Two rocking shafts raise the load of a lifting robot, and one part should serve for both: 600 a year. Measured from the shaft's middle, lever hubs 42 mm wide sit at 0 (bore 44 mm, on one of the two shafts only), ±76 mm (bore 42) and ±205 mm (bore 40). Each hub has a keyway 12 mm wide and 3.3 mm deep, and all keyways face the same way when the levers stand at their right angles. Spherical plain bearings with a 30 mm bore, 22 mm wide, are centred at ±249 mm and tolerate a bent shaft. A rod pushes across the middle lever with 10.6 kN on a 75 mm arm, giving about 800 N m; the outermost levers carry up to 5.4 kN each. The shaft rocks 47° at every lift, indoors, and the levers must never creep.

Up to five levers must go on from the ends and stay put. The bores shrink outward, so I step the shaft to match: each lever stops against a shoulder, and a 50 mm collar beside the middle seat gives the stop there. Seats are 0.06 mm over the bore for a shrink fit. Ahead of each one the shaft is relieved by 0.3 mm and ramps up, so a hot lever slides freely until it reaches its place.

Keys of 12 × 8 × 40 mm back up the shrink fit. Their seats, 5 mm deep, lie in one line, so a single milling set-up clocks every lever.

Taking the rod's push alone at mid-span gives 10.6 kN × 498 mm / 4 = 1,320 N m. On the 39 mm left under the keyseat that is 227 MPa, below the yield of C45, about 300 MPa. Fatigue life is still to be tested.

The 520 mm shaft is turned from bar, then its seats and 30 mm journals are ground between centres so that they share one axis.

The model, in build123d:

```python
"""Lever shaft. Z points to the left. All keyseats lie in one line, so that one set-up clocks every lever."""

from math import acos, sin, tan
from build123d import *

ENDS = SIDES = (1, -1)
LINK_T = 20
CHEEK_T = 10
GAP = 22
GRIP = GAP + 2 * CHEEK_T
JOURNAL_D = 30
BEARING_L = 22
BEARING_W = 18
JOURNAL_SEAT = JOURNAL_D + 0.02
BEARING_Z = (LINK_T - BEARING_W) / 2
LEVER_Y = 205
TIE_Y = 76
LEVER_BORE, COLLAR_D, SHRINK = {"lift": 40, "tie": 42, "drive": 44}, 50, 0.06  # each lever is shrunk on (H7/u6) against a step of its shaft
LEVER_KEY, KEY_DEPTHS = (12, 8, 40), (5, 3.3)  # DIN 6885 A
BLOCK_Y = 250


def corner_arcs(points, closed=True):
    """For each corner (x, y, radius): where its arc starts, its middle and where it ends."""
    spots, arcs = [Vector(*p[:2]) for p in points], []
    for k, point in enumerate(points):
        here = spots[k]
        if len(point) < 3 or not point[2] or (not closed and k in (0, len(points) - 1)):
            arcs.append((here,))
            continue
        back, on = (spots[k - 1] - here).normalized(), (spots[(k + 1) % len(spots)] - here).normalized()
        half = acos(back.dot(on)) / 2
        leg, depth = point[2] / tan(half), point[2] / sin(half) - point[2]
        arcs.append((here + back * leg, here + (back + on).normalized() * depth, here + on * leg))
    return arcs


def outline(*points):
    """A sketch through corners (x, y) or (x, y, radius)."""
    arcs, edges = corner_arcs(points), []
    for arc, following in zip(arcs, arcs[1:] + arcs[:1]):
        if len(arc) == 3:
            edges.append(Edge.make_three_point_arc(*arc))
        if (arc[-1] - following[0]).length > 1e-6:
            edges.append(Edge.make_line(arc[-1], following[0]))
    face = Face(Wire(edges))
    return face if face.normal_at().Z > 0 else -face


def slot(a, b, width):
    with BuildSketch() as sketch:
        SlotCenterPoint(((a[0] + b[0]) / 2, (a[1] + b[1]) / 2), b, width)
    return sketch.face()


def pad(sketch, start, stop, plane=Plane.XY, mode=Mode.ADD):
    """Extrudes one sketch or several from start to stop along the plane's normal."""
    faces = [plane.offset(start) * face for face in (sketch if isinstance(sketch, list) else [sketch])]
    extrude(faces, amount=abs(stop - start), dir=plane.z_dir * (1 if stop > start else -1), mode=mode)


def pocket(sketch, start, stop, plane=Plane.XY):
    pad(sketch, start, stop, plane, Mode.SUBTRACT)


def turned(*points, at=(0, 0), plane=Plane.XY, mode=Mode.ADD):
    """Revolves a profile of (radius, height) about the plane's normal."""
    place = plane.location * Pos(*at)
    revolve(place * Plane.XZ.location * outline(*points), Axis(place.position, plane.z_dir), mode=mode)


def shaft_profile(side, stock=0.0):
    """Diameters and places along a lever shaft, from one end to its collar. Before each seat the shaft is relieved and ramps up, so that a lever slides to it."""
    lift, tie, drive = (LEVER_BORE[kind] for kind in ("lift", "tie", "drive"))
    half, journal, shoulder = GRIP / 2, JOURNAL_SEAT + stock, SHAFT_END - BEARING_L
    seat = lambda bore, y, before: [(bore - 0.3, before), (bore - 0.3, y + half + 2), (bore + SHRINK + stock, y + half), (bore + SHRINK + stock, y - half)]
    points = [(JOURNAL_D - 2, SHAFT_END), (journal, SHAFT_END - 1), (journal, shoulder), *seat(lift, LEVER_Y, shoulder), *seat(tie, TIE_Y, LEVER_Y - half)]
    return points + (seat(drive, 0, TIE_Y - half) if side > 0 else [(COLLAR_D, TIE_Y - half), (COLLAR_D, half)])


SHAFT_END = BLOCK_Y - BEARING_Z + BEARING_L / 2
KEY_SEATS = [("drive", 0)] + [(kind, side * y) for kind, y in (("tie", TIE_Y), ("lift", LEVER_Y)) for side in SIDES]


def key_outline(y=0):
    """About the shaft's axis, as seen from outside."""
    width, _, length = LEVER_KEY
    return slot((0, y - (length - width) / 2), (0, y + (length - width) / 2), width)


left, right = ([(0, side * SHAFT_END)] + [(d / 2, side * y) for d, y in shaft_profile(side)] for side in SIDES)
with BuildPart() as part:
    turned(*left, *right[::-1])
    for kind, y in KEY_SEATS:
        pocket(key_outline(y), LEVER_BORE[kind] / 2 - KEY_DEPTHS[0], COLLAR_D, Plane.YZ)

result = part.part
```
